When a stick vacuum is emptied, its bin slides lengthwise off an 80 mm mesh shroud, and this part must scrape the wrapped fluff along toward the bin's door. It is carried by a rigid ABS ring: from that ring's outer face, a ledge at 17.5 mm spans 85 to 87 mm in diameter, and an 87 mm wall rises from it to the ring's top at 19 mm, with open dust space beyond. It meets grit, hair and rinsing water over 5,000 emptyings, and 100,000 are made a year.

The scraping edge has to give way to the mesh yet stay on its ring, so I mould it in TPE straight onto the ABS as a second shot. That saves a groove and a fitting step. The root is 2 mm thick and bonds both to the ledge and to the 1.5 mm high wall.

From 1 mm above the ring the section leans inward and thins to 1 mm at the lip, 10 mm above the ring. The long taper lets the lip bend while the root stays put. The lip's bore is 79 mm, so it presses 0.5 mm a side on the shroud.

It points toward the door, the way the bin travels, so its edge leads and gets under the fluff. The inner corner is left sharp to scrape, and only the outer one is rounded.

CAD program (FreeCAD, mm):

```python
"""Wiper."""

import FreeCAD as App
import Part
from FreeCAD import Vector

COLLAR_H = 19
WIPER_R = (41.5, 43.5)
WIPER_LIP_R = (39.5, 40.5)
WIPER_Z = (17.5, 29)

(inner, outer), (root, lip) = WIPER_R, WIPER_Z
profile = Part.makePolygon([
    Vector(inner, 0, root),
    Vector(outer, 0, root),
    Vector(outer, 0, COLLAR_H + 1),
    Vector(WIPER_LIP_R[1], 0, lip),
    Vector(WIPER_LIP_R[0], 0, lip),
    Vector(inner, 0, COLLAR_H + 1),
    Vector(inner, 0, root),
])
wiper = Part.Face(profile).revolve(Vector(0, 0, 0), Vector(0, 0, 1), 360)

lip_edges = [
    e for e in wiper.Edges
    if isinstance(e.Curve, Part.Circle)
    and abs(e.Curve.Radius - WIPER_LIP_R[1]) < 1e-4
]
wiper = wiper.makeFillet(0.4, lip_edges)

result = wiper
Part.show(result)
```
